This is the lower half of a robotic mower's dry housing, rated IP45; 40,000 a year are needed. Coordinates are in mm from the ground under the drive axle's middle, x toward the tail, z up. A lid closes it at z 138. Gearmotors 42 across seat at y ±147, z 105, each bringing 53 N of weight 37 further out and 8 Nm. Each hangs from a mount that four screws hold at x ±31, z 87 and 123; four more at x ±48, z 91 and 119 hold the wheelhouse, a pan behind the wheel. Caster stems of 8 turn and slide upright at (278, ±138). Two motor cups, 52 across, pass the floor at x 135 and 330 inside rubber bellows and move 20 in height on 8 mm pillars at (250, ±42). Inside go a 95 x 72 x 40 battery at x 2 and a 200 x 70 board on edge at x -92. Charging strips 14 wide bolt underneath at (-127, ±28). Six struts of the nose bring bumps of 0.8 J to x -151, at z 82 and 112, and a skirt screws on at z 131.

So many seats in one watertight piece call for a moulding. I choose PC-ABS for toughness, with a 3.6 mm floor, 3.8 mm side walls and mostly 1.5° of draft. The tool opens under the seal channel; three slides form the two motor seats and the buffers for the nose's struts.

The cups' openings are wells that rise from the floor to z 115, so each bellows is clamped 43 mm above the underside, away from wet grass. Deep ribs beside each gearmotor carry the wheel's overhung load into the floor.

The caster stems stand in ears outside the seal line. Water that passes their bushes can't reach the electronics. Each ear's ribbed boss takes two flanged bushes, whose flanges seat on faces 26 mm apart.

The 7.4 mm deep groove for the lid's seal runs round the rim. Sockets, a battery cradle and slots for the board are moulded into the floor, so the contents drop in from above.

CAD program (FreeCAD, mm):

```python
"""Tub."""

import math
import FreeCAD as App
import Part
from FreeCAD import Vector

WALL, THIN, RIB, DRAFT = 3, 2.5, 2, 1.5
PILOT = 3.3
BOSS = 8.2
SMALL_PILOT = 2.3
SMALL_BOSS = 6
LAND, SEAT_GRIP = 2.9, 0.08  # the length of a seat that grips, and has no draft, and how tight it is
BOARD = 1.6
SIDES = (-1, 1)  # left, right
AXLE_Z = 105
NOSE_STRUTS, STRUT = [(20, 82), (42, 82)], (13, 8)  # (y, z), and the diameters at the root: they take a bump into the tub's floor
PORT_STRUT = (20, 112)  # one more pair, higher up
BUFFER_X = -151
GEARBOX_D = 42
MOUNT_Y = 147
MOUNT_EAR = 3
MOUNT_SCREWS = [(-31, 18), (31, 18)]
HOUSE_SCREWS = [(-48, 14), (48, 14)]
CHASSIS = [(-146, 0), (-146, 78), (-88, 140), (212, 140), (254, 90), (335, 88), (386, 54), (386, 0)]  # the middle of the seal
CHASSIS_R, TUB_WALL, FLOOR_Z, EAR_TOP, SEAM_Z, GROOVE = 22, 3.6, 72, 131, 138, 7.4
CASE_SCREWS = [(-154, 58), (-62, 148), (62, 148), (135, 148), (217, 144), (326, 96), (372, 73)]
SKIRT_SCREWS, OUTRIGGER = [(256, 147), (296, 116)], (172, 164)
EAR = [(234, 119), (238, 157), (288, 157), (308, 128), (308, 92), (256, 93)]
EAR_FLOOR = 97
CASTER_X = 278
CASTER_Y = 138
CASTER_TOP = 123
STEM_D = 8
BUSH = (10, 10, 15, 1)
CUT_TRAVEL = 10
MAIN_X = 135
TRIM_X = 330
WELL_TOP = 115
WELL_R = 39
RING_SCREW_R = 48
RING_Z = 116.8
SLEEVE = (110, 150)
PILLAR = (250, 42)
PILLAR_D = 8
PILLAR_Z = 80.8
BATTERY = (95, 72, 40)
BATTERY_X = 2
CLAMP_SCREW, CLAMP_SEAT = 59, 98
MAIN_BOARD, MAIN_BOARD_X, MAIN_BOARD_Z, BOARD_GUIDE = (200, 70), -92, 114, (1.5, 122)  # the end guides: how far they lap the board, and their top
CONTACT_X = -127
CONTACT_Y = 28
CONTACT_W = 14
CONTACT_T = 0.6
CONTACT_LEGS = (18, 39, 12, 33)
CONTACT_POCKET, CONTACT_SLEEVE = (-62, 12, 83), (6, 3)  # the pocket's x, length and roof, which stops the stroke; the brass sleeve: outside, long


def both(points):
    """Each place, and its twin on the other side."""
    return [(p[0], side * p[1], *p[2:]) for p in points for side in (-1, 1)]


def lean(angle):
    return math.tan(math.radians(angle))


def polar(r, angle, x=0.0, y=0.0):
    return x + r * math.cos(math.radians(angle)), y + r * math.sin(math.radians(angle))


def rounded(corners, radius):
    """A counterclockwise polygon with round corners, as a plan: a list of arcs (x, y, radius, from angle, to angle).
    The radius of an inner corner is negative."""
    plan = []
    for (ax, ay), (x, y), (bx, by) in zip(corners[-1:] + corners[:-1], corners, corners[1:] + corners[:1]):
        start = math.degrees(math.atan2(y - ay, x - ax)) - 90
        turn = (math.degrees(math.atan2(by - y, bx - x)) - 90 - start + 180) % 360 - 180
        r = math.copysign(radius, turn)
        plan.append((*polar(-r / math.cos(math.radians(turn / 2)), start + turn / 2, x, y), r, start, start + turn))
    return plan


def outline(half, radius):
    """A symmetric plan with round corners."""
    return rounded([(x, -y) for x, y in half[1:-1]] + half[-2:0:-1], radius)


def grown(plan, by):
    return [(x, y, r + by, start, end) for x, y, r, start, end in plan]


def oblong(x, y, length, width, radius):
    """A rectangle with round corners."""
    u, v = length / 2, width / 2
    return rounded([(x - u, y - v), (x + u, y - v), (x + u, y + v), (x - u, y + v)], radius)


def arcs(plan, z):
    """The first, middle and last point of each round corner, at z."""
    return [[Vector(*polar(r, angle, x, y), z) for angle in (start, (start + end) / 2, end)] for x, y, r, start, end in plan]


def flat(plan, z):
    """The plan as a face at z."""
    edges, points = [], arcs(plan, z)
    for (a, middle, b), after in zip(points, points[1:] + points[:1]):
        edges += [Part.Arc(a, middle, b).toShape(), Part.makeLine(b, after[0])]
    return Part.Face(Part.Wire(edges))


def stacked(*levels):
    """A solid through offsets of one plan, each given as (plan, z), with flat sides and conical corners."""
    faces = [flat(*levels[0]), flat(*levels[-1])]
    for (foot, z0), (tip, z1) in zip(levels, levels[1:]):
        low, high = arcs(foot, z0), arcs(tip, z1)
        for i, (x, y, r, start, end) in enumerate(foot):
            k = (i + 1) % len(foot)
            corner = Part.makeLine(low[i][0], high[i][0])
            faces.append(corner.revolve(Vector(x, y, 0), Vector(0, 0, math.copysign(1, end - start)), abs(end - start)))
            faces.append(Part.Face(Part.makePolygon([low[i][2], low[k][0], high[k][0], high[i][2], low[i][2]])))
    return Part.Solid(Part.Shell(faces))


def prism(plan, z0, z1, draft=0.0):
    """The plan, laid at z0 and drawn to z1. It narrows on its way by the draft; a negative draft widens it."""
    return stacked((plan, z0), (grown(plan, -abs(z1 - z0) * lean(draft)), z1))


def edges_at(solid, z):
    return [e for e in solid.Edges if abs(e.CenterOfMass.z - z) < 0.01]


def rib(a, b, z0, z1, thick=RIB):
    """A drafted rib from a to b, rooted at z0."""
    run, tall = Vector(*b, 0) - Vector(*a, 0), abs(z1 - z0)
    inset = tall * lean(0.6)
    solid = Part.makeWedge(0, 0, -thick / 2, inset - thick / 2, inset, run.Length, tall, thick / 2, thick / 2 - inset, run.Length - inset)
    turn = App.Rotation(Vector(0, 0, 1), math.degrees(math.atan2(run.y, run.x))) * App.Rotation(Vector(1, 0, 0), math.copysign(90, z1 - z0))
    return solid.transformed(App.Placement(Vector(*a, z0), turn).toMatrix())


def peg(x, y, z0, z1, d, draft=1.0):
    """A round of diameter d at z0 that narrows toward z1 by the draft; a negative draft widens it."""
    at, way, tall = Vector(x, y, z0), Vector(0, 0, math.copysign(1, z1 - z0)), abs(z1 - z0)
    return Part.makeCone(d / 2, d / 2 - tall * lean(draft), tall, at, way) if draft else Part.makeCylinder(d / 2, tall, at, way)


def sleeve(x, y, z0, z1, outside, inside, draft=1.0):
    """A round wall, rooted at z0 and drafted on both faces."""
    return peg(x, y, z0, z1, outside, draft).cut(peg(x, y, z0, z1, inside, -draft))


def cored(x, y, mouth, floor, d, land=0.0, draft=0.55):
    """A blind hole of diameter d at its chamfered mouth, drafted; or, with a land, of diameter d over that length above its floor."""
    way, taper = math.copysign(1, mouth - floor), (abs(mouth - floor) - land) * lean(draft)
    walls = [(d / 2, floor), (d / 2, floor + way * land), (d / 2 + taper, mouth - 0.5 * way)] if land else [(d / 2 - taper, floor), (d / 2, mouth - 0.5 * way)]
    return turned([(0, floor), *walls, (walls[-1][0] + 0.5, mouth), (0, mouth)], x, y)


def boss(x, y, root, tip, d=BOSS, pilot=PILOT, deep=None):
    """A screw boss of diameter d at its tip, cored so deep, or down to 1 mm from its root."""
    return peg(x, y, tip, root, d, -0.6).cut(cored(x, y, tip, tip - math.copysign(deep or abs(tip - root) - 1, tip - root), pilot))


def holes(places, z0, z1, d):
    return [peg(x, y, z0, z1, d, 0) for x, y in places]


def turned(profile, x=0.0, y=0.0):
    """An (r, z) profile turned about an upright axis."""
    face = Part.Face(Part.makePolygon([Vector(r, 0, z) for r, z in [*profile, profile[0]]]))
    return face.revolve(Vector(0, 0, 0), Vector(0, 0, 1), 360).translated(Vector(x, y, 0))


def wedge(*levels):
    """A loft through rectangles, each given as (from x, to x, width, z)."""
    wires = []
    for x0, x1, w, z in levels:
        wires.append(Part.makePolygon([Vector(x0, -w / 2, z), Vector(x1, -w / 2, z), Vector(x1, w / 2, z), Vector(x0, w / 2, z), Vector(x0, -w / 2, z)]))
    return Part.makeLoft(wires, True, True)


def along_x(solid, y, z):
    """A solid that was drawn about the z axis, laid along x."""
    return solid.transformed(App.Placement(Vector(0, y, z), App.Rotation(Vector(0, 1, 0), 90)).toMatrix())


def chassis_plan(by=0.0):
    """The chassis's plan, so far outside the middle of the seal."""
    return grown(outline(CHASSIS, CHASSIS_R), by)


def on_axle(solid, side):
    """A solid that was drawn about the z axis, laid on the drive axle and pointing outward, with x upward; side -1 is the mower's left."""
    turn = App.Rotation(Vector(0, 0, 1), Vector(side, 0, 0), Vector(0, side, 0), "ZXY")
    return solid.transformed(App.Placement(Vector(0, 0, AXLE_Z), turn).toMatrix())


def motor_hole(side):
    """The bore that passes the gearbox, with 0.4 of play at its inner end and a lead-in; the mount's ears locate the unit."""
    r = GEARBOX_D / 2 + 0.22
    return on_axle(turned([(0, 130), (r - 0.06, 130), (r + 0.1, MOUNT_Y - 0.5), (r + 0.5, MOUNT_Y), (r + 0.52, MOUNT_Y + 1), (0, MOUNT_Y + 1)]), side)


def ear_plan(side):
    return rounded([(x, side * y) for x, y in EAR[::-side]], 9)


FLOOR = FLOOR_Z + TUB_WALL  # its upper face
CONTACT_Z = FLOOR_Z + CONTACT_T
EAR_DRAINS = both([polar(r, angle, CASTER_X, CASTER_Y) for angle, r in ((178, 26), (235, 30), (285, 34))])
CUTTERS = (MAIN_X, TRIM_X)
MOUNT_HOLES, HOUSE_HOLES = ([(z, x) for x, z in both(screws)] for screws in (MOUNT_SCREWS, HOUSE_SCREWS))  # in the axle's own plane
RING_HOLES = [polar(RING_SCREW_R, 45 + 90 * k) for k in range(4)]
RING_SCREWS = [(x + u, v) for x in CUTTERS for u, v in RING_HOLES]
BOARD_MID, BOARD_FOOT = MAIN_BOARD_X + BOARD / 2, MAIN_BOARD_Z - MAIN_BOARD[1] / 2


def board_slot(y, wide, stop, tip, flare):
    """A slot for the main board's edge, from stop to a mouth that flares so much to each side."""
    way, half = math.copysign(1, tip - stop), BOARD / 2 + 0.1
    throat = tip - 1.5 * flare * way
    loose = half + abs(throat - stop) * lean(0.55)
    return wedge(*[(BOARD_MID - h, BOARD_MID + h, wide + abs(z - stop) * 2 * lean(0.55), z) for h, z in ((half, stop), (loose, throat), (loose + flare, tip))]).translated(Vector(0, y, 0))


def board_clip(y, root, tip, stop, flare):
    """A slotted post that takes the main board's edge down to stop."""
    return prism(oblong(BOARD_MID, y, 5.4 + 2 * flare, 3.2, 0.8), root, tip, 0.6).cut(board_slot(y, 12, stop, tip, flare))


def board_guide(side):
    """A tall channel for one end of the main board, which holds it upright until the lid's clips take it."""
    (lap, top), end = BOARD_GUIDE, MAIN_BOARD[0] / 2
    return prism(oblong(BOARD_MID, side * (end + 2.7 - lap), 8.4, 5.4, 0.8), FLOOR - 1, top, 0.55).cut(board_slot(side * (end - 3.9), 8, BOARD_FOOT, top, 0.8))


def contact_pocket(y):
    return oblong(CONTACT_POCKET[0], y, CONTACT_POCKET[1], CONTACT_W + 2, 1)


def seal_groove():
    return prism(chassis_plan(2.6), SEAM_Z, SEAM_Z - GROOVE, 1).cut(prism(chassis_plan(-2.6), SEAM_Z, SEAM_Z - GROOVE, -1))


tub = prism(chassis_plan(-2.6), EAR_TOP, FLOOR_Z, DRAFT)
tub = tub.makeFillet(5, edges_at(tub, FLOOR_Z))
tub = tub.fuse([prism(chassis_plan(5), EAR_TOP, SEAM_Z, DRAFT),  # seal channel
                stacked((chassis_plan(5), EAR_TOP), (chassis_plan(4.8), EAR_TOP - 1.9), (chassis_plan(-3), EAR_TOP - 2.6))])
for side in (-1, 1):  # seat of each gearmotor, bosses of its mount and wheelhouse, and buffers for the nose's struts
    tub = tub.fuse([on_axle(part, side) for part in [peg(0, 0, MOUNT_Y, 135, GEARBOX_D + 8.8, -0.6), *[boss(u, v, 135, MOUNT_Y + MOUNT_EAR) for u, v in MOUNT_HOLES], *[boss(u, v, 135, MOUNT_Y) for u, v in HOUSE_HOLES]]])
    tub = tub.fuse([along_x(sleeve(0, 0, CHASSIS[0][0] + 5.5, BUFFER_X, *STRUT), side * y, z) for y, z in [*NOSE_STRUTS, PORT_STRUT]])
room = prism(chassis_plan(-2.6 - TUB_WALL), SEAM_Z, FLOOR, DRAFT)
tub = tub.cut([room.makeFillet(2, edges_at(room, FLOOR)), motor_hole(-1), motor_hole(1)])
tub = tub.cut([seal_groove(), *[prism(oblong(0, side * 132, 44, 6, 2.5), SEAM_Z, AXLE_Z + 5, DRAFT) for side in SIDES]])  # the wall is relieved over each gearmotor

# wells for the bellows, each with a sealing ridge and bosses for its clamp ring
tub = tub.fuse([*[turned([(0, FLOOR - 1), (WELL_R + 4.4, FLOOR - 1), (WELL_R + 3.4, WELL_TOP - 1), (WELL_R + 2.2, WELL_TOP - 1), (WELL_R + 1.8, WELL_TOP), (0, WELL_TOP)], x) for x in CUTTERS],
                *[boss(x, y, FLOOR - 1, RING_Z, SMALL_BOSS, SMALL_PILOT, 10) for x, y in RING_SCREWS],
                *[rib(polar(WELL_R + 2, 45 + 90 * k, x), polar(RING_SCREW_R - 1.6, 45 + 90 * k, x), FLOOR - 1, WELL_TOP - 2, THIN) for x in CUTTERS for k in range(4)]])
tub = tub.cut([*[turned([(0, FLOOR_Z), (WELL_R + 1, FLOOR_Z), (WELL_R, WELL_TOP), (0, WELL_TOP)], x) for x in CUTTERS],
               *[peg(x, y, FLOOR_Z, RING_Z - 12.5, 4, 0.55) for x, y in RING_SCREWS]])

# caster ears outside the seal, each with a ribbed boss for two flanged bushes
for side in (-1, 1):
    y = side * CASTER_Y
    tub = tub.fuse([prism(ear_plan(side), EAR_TOP, EAR_FLOOR, DRAFT),
                    *[rib((x, side * 85), (x, side * 95), EAR_TOP - 1.5, EAR_FLOOR, THIN) for x in (274, 296)],
                    rib((238, side * 103), (247, side * 110.5), EAR_TOP - 1.5, EAR_FLOOR, THIN)])
    tub = tub.cut(prism(grown(ear_plan(side), -WALL), EAR_TOP, EAR_FLOOR + WALL, DRAFT))
    tub = tub.fuse([peg(CASTER_X, y, CASTER_TOP, EAR_FLOOR + 2, BUSH[0] + 6, -0.8),
                    *[rib(polar(7, side * a, CASTER_X, y), polar(r, side * a, CASTER_X, y), EAR_FLOOR + 2, CASTER_TOP - 6) for a, r in ((200, 38), (270, 43), (350, 26))]])
    tub = tub.cut([*[cored(CASTER_X, y, mouth, mouth + way * BUSH[1], BUSH[0] - SEAT_GRIP, LAND) for mouth, way in ((EAR_FLOOR, 1), (CASTER_TOP, -1))],
                   peg(CASTER_X, y, EAR_FLOOR + BUSH[1], CASTER_TOP - BUSH[1], STEM_D + 1, -1)])
    # outrigger for the skirt's front end
    x, y = OUTRIGGER[0], side * OUTRIGGER[1]
    tub = tub.fuse([prism(oblong(x, y - side * 8.5, 11, 27, 5), EAR_TOP, EAR_TOP - WALL, DRAFT),
                    rib((x, side * 136), (x, y - side * 3), EAR_TOP - 1.5, EAR_TOP - 10, THIN),
                    peg(x, y, EAR_TOP - 11, EAR_TOP - 1, BOSS, -1)])
tub = tub.fuse([boss(x, y, EAR_FLOOR + 2, EAR_TOP, deep=12) for x, y in both(SKIRT_SCREWS)])
tub = tub.cut([peg(x, y, EAR_FLOOR, EAR_TOP - 14.5, 5) for x, y in both(SKIRT_SCREWS)])  # cored from below
tub = tub.cut(holes(EAR_DRAINS, EAR_FLOOR, EAR_FLOOR + WALL, 4))
tub = tub.fuse([turned([(0, EAR_TOP - 4), (5.2, EAR_TOP - 4), (5.4, EAR_TOP), (5.2, SEAM_Z), (0, SEAM_Z)], x, y) for x, y in both(CASE_SCREWS)])

# on the floor: pillar sockets, battery cradle and clamp bosses, slots for the main board, stiffening ribs
cradle = oblong(BATTERY_X, 0, BATTERY[0] + 0.8, BATTERY[1] + 0.8, 4)
tub = tub.fuse([*[boss(x, y, FLOOR - 1, SLEEVE[0] - CUT_TRAVEL, PILLAR_D + 5.4, PILLAR_D - 1.5).cut(cored(x, y, SLEEVE[0] - CUT_TRAVEL, PILLAR_Z, PILLAR_D - SEAT_GRIP, LAND)) for x, y in both([PILLAR])],
                *[boss(BATTERY_X + way * CLAMP_SCREW, 0, FLOOR - 1, CLAMP_SEAT) for way in (-1, 1)],
                prism(grown(cradle, 2.4), FLOOR - 1, FLOOR + 14, 1).cut(prism(cradle, FLOOR - 1, FLOOR + 14, -1)),
                *[board_clip(y, FLOOR - 1, BOARD_FOOT + 5, BOARD_FOOT, 1) for y in (-40, 40)], *map(board_guide, SIDES),
                *[prism(grown(contact_pocket(y), THIN), FLOOR - 1, CONTACT_POCKET[2] + THIN, DRAFT) for y in (-CONTACT_Y, CONTACT_Y)],
                *[rib((-70, y), (225, y), FLOOR - 1, FLOOR + 6) for y in (-62, 62)], *[rib((x, -134), (x, 134), FLOOR - 1, FLOOR + 8) for x in (76, 196)],
                *[rib((x, side * 121), (x, side * 135), FLOOR - 1, FLOOR + 44, 2.6) for x in (-66, -42, 42, 64, 106, 136, 166) for side in SIDES],
                *[rib((CHASSIS[0][0] + 5.8, y), (CHASSIS[0][0] + 15, y), FLOOR - 1, EAR_TOP - 4, 2.6) for y in (-42, -20, 20, 42)]])
tub = tub.cut([*holes(both(CASE_SCREWS), EAR_TOP - 4, SEAM_Z, PILOT), *holes(both([OUTRIGGER]), EAR_TOP - 11, EAR_TOP, PILOT),
               *holes(both([(CONTACT_X, CONTACT_Y)]), FLOOR_Z, FLOOR, CONTACT_SLEEVE[0] + 0.1)])
for x, y in both([(CONTACT_X, CONTACT_Y)]):  # a pocket keeps each contact from turning, over a groove for an O-ring 9 x 1.5; a deep one hides its tail
    tub = tub.cut([prism(oblong(x, y, CONTACT_LEGS[0] + 1, CONTACT_W + 0.4, 0.5), FLOOR_Z, CONTACT_Z),
                   sleeve(x, y, CONTACT_Z, CONTACT_Z + 1.15, 12.6, 8.4, 2),
                   prism(contact_pocket(y), FLOOR_Z, CONTACT_POCKET[2], DRAFT)])

result = tub.removeSplitter()
Part.show(result)
```
